The hollow pedestal under one end of a welding bench needs its two long walls. Both should be the same piece, to save a part number.

1. Each wall is 455 mm long and stands between a deck and a cap plate 628 mm above it. Two end walls, 374 mm wide, fit between the pair. All joints are welded.
2. An air cylinder on one end wall pushes lengthwise with 1,870 N, 395 mm above the deck. The bench above weighs up to 6 kN with its work.
3. An air service unit of about 2.3 kg hangs outside on four M6 screws. They lie 545 mm above the lower edge, and 62, 138, 307 and 383 mm from the left edge.
4. The inside can't be reached once the pedestal is closed.
5. Hands touch the edges. 120 walls a year.

The pedestal can't be reached inside, so the air unit's screws need threads in the wall itself. That sets the thickness: 8 mm gives M6 eight turns, without nuts or welded bosses.

Strength doesn't decide it. The cylinder's push bends the pair of walls on edge with 1,870 x 0.395 = 740 N m. Two sections of 8 x 455 mm take that at 1.3 MPa.

The wall is a plain rectangle of S235, 455 x 628 mm, laser cut, so it welds straight to the other plates of the pedestal. The four holes are drilled and tapped in a jig. Both walls get them, although one set stays unused: that costs four holes and saves a second part.

The piece is too large to tumble, so its edges are broken by brushing, 0.25 mm.

CAD program (CadQuery, mm):

```python
"""Long side. It is drawn flat about its middle, with y upward and x to the right; the air unit hangs on the face at z = 8."""

import cadquery as cq

EDGE_BREAK = 0.25  # on cut edges that a hand meets
BED = (2400, 770, 12)
BED_Z = 20
DECK = (2138, 560, 93)
PEDESTALS = ((155, 455), (1980, 265))
PEDESTAL_T = 8
CAP_T = 12
FRAME_Z = 765
AIR_UNIT_AT = (255, 625)
REGULATOR_X = 245

BED_TOP = BED_Z + BED[2]
DECK_TOP = BED_TOP + DECK[2]
WALL_H = FRAME_Z - CAP_T - DECK_TOP
WALL_Z = DECK_TOP + WALL_H / 2
NEAR_X, NEAR_L = PEDESTALS[0]
AIR_UNIT_FEET = [(x, 45) for x in (0, REGULATOR_X)]
AIR_UNIT_THREADS = [
    (x + AIR_UNIT_AT[0] - NEAR_X - NEAR_L / 2 + dx, y + AIR_UNIT_AT[1] - WALL_Z)
    for x, y in AIR_UNIT_FEET
    for dx in (-38, 38)
]

result = (
    cq.Workplane("XY")
    .box(NEAR_L, WALL_H, PEDESTAL_T, centered=(True, True, False))
    .edges()
    .chamfer(EDGE_BREAK)
    .faces(">Z")
    .workplane(origin=(0, 0, 0))
    .pushPoints(AIR_UNIT_THREADS)
    .hole(6)
)
```
